This link joins the shoulder and elbow of a 12 kg welding robot. Datum: the shoulder axis on the robot's centre plane; x forward, y left, z along the link.

Both reducers present a flat carrier at y = -112; the link lies beyond it.
- Shoulder, z 0: carrier 168 mm across, pilot 64 × 22 long, twelve M12 screws on an 88 circle, a 16 mm pin at x 70.
- Elbow, z 840: carrier 134 across, pilot 54 × 22, ten M10 on a 76 circle, a 16 mm pin 50 below the axis.

Peak torques are 3,000 and 1,400 N m. A shoulder stop pin with a 32 × 40 mm spigot stands at (-18, 146), its foot at y = -145; it takes 20 kN sideways. A 32 mm buffer circles the elbow axis, between y = -110 and -136, and must be caught with its centre at (19, 721) and at (-85, 755). Cables are clamped along the outside. Keep it light. 1,000 a year.

Weight here loads the shoulder motor, so I cast the link hollow, in sand-cast A356-T6 with walls of 10 mm. At its neck it is a rounded box of about 185 × 98 mm, and 3,000 N m / 190 cm³ gives only about 16 MPa in its own plane.

The joints need more metal than the walls. Flat-faced hubs, 216 and 144 mm across, are 39 mm thick. They give the M12 screws 27 mm of thread and the M10 screws 23 mm, over two diameters in soft aluminium. Pilot bores and pin holes are cut in one clamping, so both axes stay parallel.

The stop pin's socket is 41 mm deep in a solid boss that reaches into the hollow. Near the elbow, one cast lug catches the buffer at either end of travel. Raised pads, machined flat, carry the cable clamps. Between the joints the link bows backward.

CAD program (CadQuery, mm):

```python
"""Lower arm."""

import math
import cadquery as cq

X, Y, Z = cq.Vector(1, 0, 0), cq.Vector(0, 1, 0), cq.Vector(0, 0, 1)
ORIGIN = cq.Vector(0, 0, 0)
ARM_LENGTH = 840
STOCK = 3  # on cast faces that are machined
INDEX = (3, 3)  # across, deep: two such holes at each axis line up at zero, for mastering
PITCH = {6: 1, 8: 1.25, 10: 1.5, 12: 1.75}
LEAD_CLAMP = (33, 26, 45)  # height, pitch, screw


def facing(at, way):
    """The plane through a point that looks along way."""
    return cq.Plane(at, Y if abs(way.x) > 0.5 else X, way)


def circle_of(at, way, diameter, count, start=0):
    """Evenly spaced points on a bolt circle."""
    turns = [math.radians(start + 360 * k / count) for k in range(count)]
    return [facing(at, way).toWorldCoords((diameter / 2 * math.cos(t), diameter / 2 * math.sin(t), 0)) for t in turns]


# reducers: pilot, dowel
# bolts: spots, way, d, length, grip
CARRIER_FACE = -112
J2_REDUCER = (64, cq.Vector(70, CARRIER_FACE, 0))
J3_REDUCER = (54, cq.Vector(0, CARRIER_FACE, -50))
CARRIER_PILOT = 22
ARM_DOWEL = (16, 40)
ARM_DOWEL_PROUD = 16
J2_CARRIER_BOLTS = (circle_of(Y * CARRIER_FACE, Y, 88, 12), Y, 12, 90, 63)
BRACKET_SHEET = 4
ARM_INNER, ARM_PARTING, ARM_WALL = -152, -178, 10
ARM_ROWS = [  # along the arm, back edge, front edge, outer face
    (-116, -128, 112, -246), (10, -130, 110, -252), (70, -151, 90, -256), (135, -170, 58, -258), (212, -184, 32, -260), (320, -193, 8, -260),
    (425, -192, -1, -258), (525, -182, 6, -254), (610, -166, 22, -250), (690, -143, 46, -246), (770, -112, 68, -240), (835, -84, 78, -236), (920, -80, 78, -230)]
ARM_ENDS = (118, 78)
J3_AT = Z * ARM_LENGTH
ARM_HUBS = [(ORIGIN, 216, J2_REDUCER), (J3_AT, 144, J3_REDUCER)]
HUB_WALL = 39
J3_CARRIER_BOLTS = (circle_of(J3_AT + Y * CARRIER_FACE, Y, 76, 10), Y, 10, 80, 57)
PAD_FACE = -145
BUMPER_HOLES = ([cq.Vector(-18, PAD_FACE, 146), cq.Vector(-78, PAD_FACE, 144)], Y, 10, 10, 0)
STOP_OUTSIDE, STOP_SPIGOT, STOP_DEPTH, STOP_SCREW, STOP_LENGTH = 48, 32, 40, 10, 80  # the stop of J2
ARM_PADS = [
    ([cq.Vector(-145, PAD_FACE, 313), cq.Vector(-149, PAD_FACE, 366)], Y, 6, 8, 0),
    ([cq.Vector(-145, PAD_FACE, 518), cq.Vector(-133, PAD_FACE, 572)], Y, 6, 8, 0)]
ARM_LUG, LUG_WIDTH = [cq.Vector(-55, -118, 738), cq.Vector(-13, -118, 725)], 28  # the stop of J3
BACK_BOSSES = ([cq.Vector(-146, ARM_PARTING, 715), cq.Vector(-108, ARM_PARTING, 808)], -X, 8, 8, 0)
CLAMP_FACE = -265
ARM_CLAMPS = [(cq.Vector(-105, CLAMP_FACE, 135), -25), (cq.Vector(-110, CLAMP_FACE, 395), 3), (cq.Vector(-78, CLAMP_FACE, 640), 10)]  # place, lean
ARM_BRACKET = facing(cq.Vector(-4, -241, 862), -Y).rotated((0, 0, -4))
ARM_BRACKET_SCREWS = (circle_of(ORIGIN, Z, 36, 2, 90), Z, 6, 12, BRACKET_SHEET)


def moved(bolts, place):
    """The same screws, seen from another frame."""
    spots, way, *sizes = bolts
    return ([place.toWorldCoords(p) for p in spots], place.toWorldCoords(way) - place.origin, *sizes)


def boss(at, way, d, depth, draft=3):
    """A cast boss with its top at a point, widening into the casting."""
    return cq.Solid.makeCone(d / 2, d / 2 + depth * math.tan(math.radians(draft)), depth, at, -way)


def spun(profile, way=Z, at=ORIGIN):
    """A solid of revolution."""
    across = facing(at, way).xDir
    return cq.Workplane(cq.Plane(at, across, across.cross(way))).polyline(profile).close().revolve(360, (0, 0, 0), (0, 1, 0))


def faced(at, way, d, height=STOCK + 1):
    """A round machined face."""
    return cq.Workplane(facing(at, way)).circle(d / 2).extrude(height)


def planed(at, way, size, height=STOCK + 1):
    """A flat machined face that is open all round."""
    return cq.Workplane(facing(at, way)).rect(*size).extrude(height)


def bored(at, way, d, depth, lead=0.5):
    """A seat with a lead-in."""
    return spun([(0, -depth), (d / 2, -depth), (d / 2, -lead), (d / 2 + lead, 0), (0, 0)], way, at)


def index_hole(at, way):
    d, depth = INDEX[0], INDEX[1] + 1
    return spun([(0, -depth - 0.18 * d), (d / 2, -depth), (d / 2, 0), (0, 0)], way, at + way)


def tapped(spots, way, d, length, grip):
    """The threads of a set of screws."""
    r, core, depth = d / 2, (d - PITCH[d]) / 2, length - grip + 2 * PITCH[d]
    hole = depth + 2 * PITCH[d]
    profile = [(0, -hole - 0.36 * core), (core, -hole), (core, -depth), (r, -depth), (r, 0), (0, 0)]
    return cq.Workplane().newObject([spun(profile, way, p).val() for p in spots])


def cross_section(x, y0, y1, z0, z1, n, mid, slope):
    """The outline across X at x: y0 to y1 wide at height mid, z0 to z1 high. n: 2 is an ellipse, 6 nearly square, above and below mid."""
    y, half, edges = (y0 + y1) / 2, (y1 - y0) / 2, []
    for high, power in zip((z1 - mid, z0 - mid), n):
        lean = min(slope * abs(high), 0.6 * half)
        turns = [k * math.pi / 400 for k in range(401)]
        rise = [abs(math.sin(t)) ** (2 / power) if 0 < k < 400 else 0 for k, t in enumerate(turns)]
        fine = [cq.Vector(x, y + (half - lean * r) * math.copysign(abs(math.cos(t)) ** (2 / power), math.cos(t)), mid + high * r) for t, r in zip(turns, rise)]
        run = [0]
        for a, b in zip(fine, fine[1:]):
            run.append(run[-1] + (b - a).Length)
        points, i = [fine[0]], 0
        for k in range(1, 12):
            s = run[-1] * k / 12
            while run[i + 1] <= s:
                i += 1
            points.append(fine[i] + (fine[i + 1] - fine[i]) * ((s - run[i]) / (run[i + 1] - run[i])))
        points.append(fine[-1])
        ways = [cq.Vector(0, -lean, way * high).normalized() * (run[-1] / 12) for way in (1, -1)]
        edges.append(cq.Edge.makeSpline(points, tangents=ways, parameters=list(range(13)), scale=False))
    return cq.Wire.assembleEdges(edges)


def barrel(row, depth):
    """Rows that close an end as a barrel about z."""
    x, y0, y1, z0, z1, n, mid = row
    y, out = (y0 + y1) / 2, []
    for f in (0.12, 0.2, 0.3, 0.4, 0.5, 0.6, 0.7, 0.8, 0.87, 0.93, 0.97, 0.99, 1):
        fz = 1 - (1 - f) ** 4 * 1.3
        out.append((x + depth * (1 - math.sqrt(1 - f * f)), y + (y0 - y) * f, y + (y1 - y) * f, mid + (z0 - mid) * fz, mid + (z1 - mid) * fz, n, mid))
    return out


def even(rows):
    """Rows at even steps, on curves that pass through the given ones and never overshoot them."""
    flat = [(*r[:5], *r[5], r[6]) for r in rows]
    steps = [math.hypot(b[0] - a[0], max(abs(v - u) for u, v in zip(a[1:5], b[1:5]))) for a, b in zip(flat, flat[1:])]
    rates = [[(v - u) / h for u, v in zip(a, b)] for a, b, h in zip(flat, flat[1:], steps)]
    slopes = [rates[0], *([2 * p * q / (p + q) if p * q > 0 else 0 for p, q in zip(a, b)] for a, b in zip(rates, rates[1:])), rates[-1]]
    out, count = [], min(max(round(sum(steps) / 15), 10), 40)
    for i in range(count):
        s, k = i * sum(steps) / (count - 1), 0
        while k < len(steps) - 1 and s > steps[k]:
            s, k = s - steps[k], k + 1
        t, h = s / steps[k], steps[k]
        r = [(1 + 2 * t) * (1 - t) ** 2 * a + t * (1 - t) ** 2 * h * p + t * t * (3 - 2 * t) * b + t * t * (t - 1) * h * q for a, b, p, q in zip(flat[k], flat[k + 1], slopes[k], slopes[k + 1])]
        out.append((*r[:5], (r[5], r[6]), r[7]))
    return out


def sculpted(rows, at, wall, ends, draft=2):
    """A smooth solid along the plane's x through rows (x, y0, y1, z0, z1, n, mid); ends are the depths of two barrels. With wall: the room inside."""
    if wall:
        near = [(rows[max(k - 1, 0)], rows[min(k + 1, len(rows) - 1)]) for k in range(len(rows))]
        rows = [(r[0], *(r[i] + wall * math.hypot(1, (b[i] - a[i]) / (b[0] - a[0])) * (1 if i % 2 else -1) for i in range(1, 5)), *r[5:]) for r, (a, b) in zip(rows, near)]
    first, last = (rows[0][0] + wall, *rows[0][1:]), (rows[-1][0] - wall, *rows[-1][1:])
    rows = even(barrel(first, ends[0] - wall) + rows[1:-1] + barrel(last, wall - ends[1])[::-1])
    near = [(rows[max(k - 1, 0)], rows[min(k + 1, len(rows) - 1)]) for k in range(len(rows))]
    steep = [min(math.hypot(1, max(abs(b[1] - a[1]), abs(b[2] - a[2])) / (b[0] - a[0])), 4) for a, b in near]
    sections = [cross_section(*r, math.tan(math.radians(draft)) * s).moved(at.location) for r, s in zip(rows, steep)]
    return cq.Workplane(obj=cq.Solid.makeLoft(sections))


def pad(a, b, way, width, depth, radius=6):
    """A cast pad round two holes, with stock on its face."""
    length = (b - a).Length + width
    top = cq.Sketch().rect(length, width).vertices().fillet(radius)
    foot = cq.Sketch().rect(length + depth / 4, width + depth / 4).vertices().fillet(radius)
    return (
        cq.Workplane(cq.Plane((a + b) * 0.5, (b - a).normalized(), way))
        .placeSketch(top.moved(cq.Location((0, 0, 2))), foot.moved(cq.Location((0, 0, -depth))))
        .loft(ruled=True)
    )


def stop_screw():
    """From the pad that the stop stands on."""
    return ([-Z * (STOP_DEPTH + 1)], Z, STOP_SCREW, STOP_LENGTH, STOP_LENGTH - 2 * STOP_SCREW)


def clamp_place(at, lean):
    """A cable clamp on a face that looks to the right; the cable leans forward from z."""
    return facing(at, -Y).rotated((0, 0, -lean))


def clamp_bolts(at, lean, clamp=LEAD_CLAMP):
    height, pitch, screw = clamp
    return moved((circle_of(ORIGIN, Z, pitch, 2), Z, 6, screw, height), clamp_place(at, lean))


def arm_body(wall=0):
    rows = [(z, back, front, outer, ARM_INNER, (6, 2.8), ARM_PARTING) for z, back, front, outer in ARM_ROWS]
    return sculpted(rows, cq.Plane(ORIGIN, Z, Y), wall, ARM_ENDS)


def arm_clamp_bolts():
    return [*(clamp_bolts(*clamp) for clamp in ARM_CLAMPS), moved(ARM_BRACKET_SCREWS, ARM_BRACKET)]


def arm_skin():
    skin = arm_body()
    for at, d, _ in ARM_HUBS:
        skin = skin.union(boss(at + Y * (CARRIER_FACE + STOCK), Y, d, CARRIER_FACE + STOCK - ARM_PARTING - 2, 1.5))
    skin = skin.union(pad(*BUMPER_HOLES[0], Y, 36, 22, 12))
    skin = skin.union(boss(BUMPER_HOLES[0][0] + Y * 2, Y, STOP_OUTSIDE + 2, 22, 7))
    for spots, *_ in ARM_PADS:
        skin = skin.union(pad(*spots, Y, 20, 16))
    skin = skin.union(pad(*ARM_LUG, Y, LUG_WIDTH, 42))
    for p in BACK_BOSSES[0]:
        skin = skin.union(boss(p, BACK_BOSSES[1], 22, 24, 12))
    for spots, *_ in arm_clamp_bolts():
        skin = skin.union(pad(*spots, -Y, 30, 44))
    return skin


def arm_room():
    room = arm_body(ARM_WALL)
    for at, d, (pilot, _) in ARM_HUBS:
        eye, wide, floor = pilot / 2 - STOCK, d / 2 - 18, CARRIER_FACE - HUB_WALL
        room = room.union(spun([
            (0, ARM_PARTING + 3), (wide, ARM_PARTING + 3), (wide, floor - 6), (wide - 6, floor),
            (eye, floor), (eye, CARRIER_FACE + STOCK + 1), (0, CARRIER_FACE + STOCK + 1)], Y, at))
    socket, spare = BUMPER_HOLES[0]
    room = room.cut(boss(socket - Y * (STOP_DEPTH + 36), -Y, STOP_OUTSIDE - 4, STOP_DEPTH + 26, 7), clean=False)
    return room.cut(boss(spare - Y * 26, -Y, 22, 16, 8), clean=False)


def spot_planed(bolts, width):
    """The face of a pad."""
    (p, q), way = bolts[:2]
    a, b = (facing(ORIGIN, way).toLocalCoords(v) for v in (p, q))
    return planed((p + q) * 0.5, way, (abs(a.x - b.x) + 1.6 * width, abs(a.y - b.y) + 1.6 * width), STOCK)


arm = arm_skin().cut(arm_room(), clean=False)
for (at, d, (pilot, dowel)), bolts in zip(ARM_HUBS, (J2_CARRIER_BOLTS, J3_CARRIER_BOLTS)):
    arm = (
        arm.cut(faced(at + Y * CARRIER_FACE, Y, d + 4), clean=False)
        .cut(bored(at + Y * CARRIER_FACE, Y, pilot, CARRIER_PILOT + 2, lead=1), clean=False)
        .cut(tapped(*bolts), clean=False)
        .cut(bored(at + dowel, Y, ARM_DOWEL[0], ARM_DOWEL[1] - ARM_DOWEL_PROUD + 1), clean=False)
    )
for (at, d, _), way in zip(ARM_HUBS, (X, -X)):
    arm = arm.cut(index_hole(at + way * (d / 2) + Y * (CARRIER_FACE - 6), way), clean=False)
arm = arm.cut(tapped(*BACK_BOSSES), clean=False)

# The stop stands in the first hole of its pad; the second is left tapped.
(socket, spare), way, *sizes = BUMPER_HOLES
arm = (
    arm.cut(spot_planed(BUMPER_HOLES, 36), clean=False)
    .cut(bored(socket, way, STOP_SPIGOT, STOP_DEPTH + 1), clean=False)
    .cut(tapped(*moved(stop_screw(), facing(socket, way))), clean=False)
    .cut(tapped([spare], way, *sizes), clean=False)
)
for holes, width in (*((holes, 20) for holes in ARM_PADS), *((bolts, 30) for bolts in arm_clamp_bolts())):
    arm = arm.cut(spot_planed(holes, width), clean=False).cut(tapped(*holes), clean=False)

result = arm
```
